A pneumatic vane drive has a fixed wall, the divider, between its two air ports. Its seal must close all four edges of that wall, with pressure of 2.5 to 8 bar on either side in turn. The chamber is 41 mm in bore and 12 mm wide, and the hub that turns inside is 17 mm across and swings 272 degrees under the seal. The other three edges stand still. The divider is a polyamide blade 4.2 mm thick whose edges stay 1.5 mm off the walls, and the seal is to be bonded to it. It is pushed axially into the chamber, whose mouth has a 15 degree lead-in 0.9 mm deep. Friction on the hub must stay low, as the drive has only 0.52 N m at 2.5 bar. Temperature is -10 to 60 °C, and 1,500 a year are needed.

Pressure comes from both sides, so one lip isn't enough. The seal has two thin lips that spread away from each other, and the air presses one of them to the wall. A solid bead would press much harder at rest, and would brake the hub at 2.5 bar.

The lips touch 1.7 mm either side of the middle and are bent 0.25 mm. Between them the floor lies 0.4 mm below the wall at the chamber's flat sides. Over the hub, whose round rises between the lips, only 0.23 mm is left. So the gate goes on one of the three edges that stand still, and the parting line can follow the floor all round if its flash stays under 0.1 mm at the hub. Then neither touches a running face.

I mould it in TPU straight onto the divider, as one closed frame, so there is no joint to leak. Its root is 1.4 mm wide and reaches 0.8 mm into the blade's edge, which holds it sideways as well as by the bond. The outer corners are chamfered so that the frame enters the chamber without folding.

CAD program (FreeCAD, mm):

```python
"""Divider seal."""

from math import sqrt
import FreeCAD as App
import Part
from FreeCAD import Vector

CHAMBER_D = 41
CHAMBER_W = 12
HUB_D = 17
LIP_X = 1.7
SQUEEZE = 0.25
LIP_ROOT_W = 1.4
LIP_ROOT = 2.3
HEEL_W, HEEL = 1, 0.4  # the floor between the lips takes gate and parting line, clear of the wall
LIP = [(LIP_ROOT_W / 2, -LIP_ROOT), (LIP_ROOT_W / 2, -1), (2, -0.2), (LIP_X, SQUEEZE), (HEEL_W / 2, -HEEL)]
LIP_OUTER, LIP_INNER = (sqrt(d ** 2 / 4 - LIP_X ** 2) for d in (CHAMBER_D, HUB_D))  # where the lips meet bore and hub
BLADE_T = 4.2


def mirrored(half):
    return half + [(-x, y) for x, y in reversed(half)]


y0 = LIP_INNER
y1 = LIP_OUTER

side, middle, room = CHAMBER_W / 2, (y0 + y1) / 2, 2 * SQUEEZE
path = Part.makePolygon([
    Vector(0, middle, side),
    Vector(0, y1, side),
    Vector(0, y1, -side),
    Vector(0, y0, -side),
    Vector(0, y0, side),
    Vector(0, middle, side),
])
points = [Vector(x, middle, side + y) for x, y in mirrored(LIP)]
profile = Part.makePolygon(points + points[:1])
frame = path.makePipeShell([profile], True, False, 1)  # solid, not Frenet, right corners

outline = Part.makeBox(
    2 * BLADE_T, y1 - y0 + 2 * room, CHAMBER_W + 2 * room,
    Vector(-BLADE_T, y0 - room, -side - room),
)
corners = [e for e in outline.Edges if e.BoundBox.XLength > BLADE_T]
outline = outline.makeChamfer(2 * room - SQUEEZE, corners)

result = frame.common(outline).removeSplitter()
Part.show(result)
```
